This part closes the gear room of a micro steering servo and carries it on its mount, by two M2 screws 28 mm apart. Heights count from its lower seam, and y from the middle of the 12 x 23 mm body. It covers gears 10.16, 8.86 and 8.56 mm across at y = 5.9, -0.5 and -5.95, whose tops reach 5.8 mm. At y = 5.9 it holds an 8 x 2 mm ball bearing from 6.0 to 8.0 mm, under a shaft seal of 0.5 mm cord on a 5 mm journal; the shaft ends at 12 mm, and its last 3 mm must stay free. Two 2.2 mm bushes at y = -0.5 and -5.95 reach from 5.85 to 7.45 mm. A spigot 22.1 x 10.3 mm and 0.9 mm high enters from below, with a joint ring of 0.5 mm cord round its foot that seals against the wall of the gear room. Four M1.4 screws at x = ±4.75, y = ±10.25 reach in 3.8 mm. Stall puts up to 185 N sideways on the bearing and up to 104 N on one mounting screw. Splashes reach it; 6,000 are needed a year.

The bearing and both bushes must stand true to each other, so their seats are cut in one clamping, from 6061-T6 bar that is then anodised. The gear room is a slot 10.4 mm wide. It clears the largest gear by 0.12 mm a side and leaves side walls of 0.8 mm and end walls of 0.4 mm.

The main roof is at 7 mm, which is lower than the bush seats reach. A plateau 0.8 mm high runs over them and leaves 0.35 mm of metal above. Round the shaft a 9.6 mm boss rises to 8.9 mm. It closes the seal's groove with 0.3 mm and leaves 3.1 mm of shaft free.

The tabs are 1.5 mm thick and lie in the seam plane, with 2.4 mm holes for the M2 screws. The tapped holes stand in the corners outside the slot, 0.5 mm from the gear room, so they don't open into it.

The model, in build123d:

```python
"""Top case."""

import math
from build123d import *

WIDTH, LENGTH, CORNER_R = 12, 23, 1
TOP_H = 7
EDGE = 0.3
SEAT_LEAD_IN = 0.15
TAB_SPAN, TAB_T, TAB_R, TAB_HOLE, TAB_PITCH = 32.5, 1.5, 1.5, 2.4, 28
OUTPUT_Y = 5.9
PLATEAU_W, PLATEAU_H, PLATEAU_END_Y, PLATEAU_EDGE_END = 10, 0.8, -6.1, 2  # its chamfer ends short of the boss
BOSS_D, BOSS_H = 9.6, 1.1
STAGE_2 = 0.3, 9, 27, 5.45, 0.03, 25
STAGE_4 = 0.3, 10, 32, 6.4, 0.012, 25
CENTRE_Y = OUTPUT_Y - STAGE_4[3]
END_Y = CENTRE_Y - STAGE_2[3]
END_PLAY = 0.05
BUSH_D, BUSH_L = 2.2, 1.6
UPPER_D = 8
RING_WALL, RELIEF = 0.4, 0.1  # a bearing ring's wall; room beside the ring that a shoulder leaves free
BOND = 0.02
SCREW_D = 1.4
SCREW_PITCH = 0.3
SCREW_X = 4.75
SCREW_Y = 10.25
SCREW_THREAD_L = 4.4
SCREW_DRILL_L = 5.2
SHAFT_GLAND_D = 5.84
SHAFT_GLAND_H = 0.6
SHAFT_HOLE = 5.2
GEAR_ROOM_W, GEAR_ROOM_H, BEARING_SEAT_H = 10.4, 5.9, 2.1
BOSS_TOP = TOP_H + PLATEAU_H + BOSS_H
BUSH_SEAT_DEPTH = BUSH_L - END_PLAY  # a bush stands proud of the gear room's roof, and takes the end thrust
UPPER_SEAT_D = UPPER_D + BOND
SCREWS = [(sx * SCREW_X, sy * SCREW_Y) for sy in (-1, 1) for sx in (-1, 1)]
UP = (Align.CENTER, Align.CENTER, Align.MIN)


def level(z):
    return Plane.XY.offset(z)


def top_outline():
    with BuildSketch() as plan:
        RectangleRounded(WIDTH, LENGTH, CORNER_R)
    return plan.sketch


def tab_outline():
    with BuildSketch() as plan:
        RectangleRounded(WIDTH, TAB_SPAN, TAB_R)
    return plan.sketch


def plateau():
    with BuildSketch() as plan:
        with Locations((0, (OUTPUT_Y + PLATEAU_END_Y) / 2)):
            SlotCenterToCenter(OUTPUT_Y - PLATEAU_END_Y, PLATEAU_W, rotation=90)
    return plan.sketch


def gear_room(inset=0.0):
    """The plan of the gear room; the spigot from below and its joint ring follow it."""
    with BuildSketch() as plan:
        SlotCenterToCenter(2 * OUTPUT_Y, GEAR_ROOM_W - 2 * inset, rotation=90)
    return plan.sketch


def drilled(diameter, depth, angle=140):
    """The solid of a blind hole with its drill point, mouth at the origin, running to +z."""
    with BuildSketch(Plane.XZ) as section:
        Polygon((0, 0), (diameter / 2, 0), (diameter / 2, depth), (0, depth + diameter / 2 / math.tan(math.radians(angle / 2))), align=None)
    return revolve(section.sketch, Axis.Z, mode=Mode.PRIVATE)


def rim(part, z, radius, at=(0, 0)):
    """The round edges of that radius about that axis, at height z."""
    return [e for e in part.edges().filter_by(GeomType.CIRCLE) if abs(e.radius - radius) < 0.001 and (e.arc_center - Vector(*at, z)).length < 0.001]


with BuildPart() as case:
    extrude(top_outline(), TOP_H)
    chamfer(case.edges().group_by(Axis.Z)[-1], EDGE)
    with BuildSketch():  # mounting tabs
        add(tab_outline())
        with GridLocations(0, TAB_PITCH, 1, 2):
            Circle(TAB_HOLE / 2, mode=Mode.SUBTRACT)
    extrude(amount=TAB_T)
    with BuildSketch(level(TOP_H)):
        add(plateau())
    extrude(amount=PLATEAU_H)
    chamfer(case.edges().group_by(Axis.Z)[-1], EDGE)
    with BuildSketch(level(TOP_H)):  # the plateau keeps its square edge beside the boss
        add(plateau())
        with Locations((0, PLATEAU_EDGE_END)):
            Rectangle(WIDTH, LENGTH, align=(Align.CENTER, Align.MIN), mode=Mode.INTERSECT)
    extrude(amount=PLATEAU_H)
    with Locations((0, OUTPUT_Y, TOP_H + PLATEAU_H)):
        Cylinder(BOSS_D / 2, BOSS_H, align=UP)
    chamfer(case.edges().group_by(Axis.Z)[-1], EDGE)

    extrude(gear_room(), GEAR_ROOM_H, mode=Mode.SUBTRACT)
    chamfer([e for e in case.edges().group_by(Axis.Z)[0] if gear_room().wire().distance_to(e @ 0.5) < 0.001], SEAT_LEAD_IN)
    with Locations((0, OUTPUT_Y, GEAR_ROOM_H)):  # bearing seat, relief, gland and shaft hole
        Cylinder(UPPER_SEAT_D / 2, BEARING_SEAT_H, align=UP, mode=Mode.SUBTRACT)
        Cylinder(UPPER_D / 2 - RING_WALL, BEARING_SEAT_H + RELIEF, align=UP, mode=Mode.SUBTRACT)
        Cylinder(SHAFT_GLAND_D / 2, BEARING_SEAT_H + SHAFT_GLAND_H, align=UP, mode=Mode.SUBTRACT)
        Cylinder(SHAFT_HOLE / 2, BOSS_TOP, align=UP, mode=Mode.SUBTRACT)
    with Locations((0, CENTRE_Y, GEAR_ROOM_H), (0, END_Y, GEAR_ROOM_H)):
        Cylinder(BUSH_D / 2, BUSH_SEAT_DEPTH, align=UP, mode=Mode.SUBTRACT)
    for d, y in ((UPPER_SEAT_D, OUTPUT_Y), (BUSH_D, CENTRE_Y), (BUSH_D, END_Y)):
        chamfer(rim(case, GEAR_ROOM_H, d / 2, (0, y)), SEAT_LEAD_IN)
    with Locations(*SCREWS):  # tapped M1.4
        Cylinder(SCREW_D / 2, SCREW_THREAD_L, align=UP, mode=Mode.SUBTRACT)
        add(drilled(SCREW_D - SCREW_PITCH, SCREW_DRILL_L), mode=Mode.SUBTRACT)

result = case.part
```
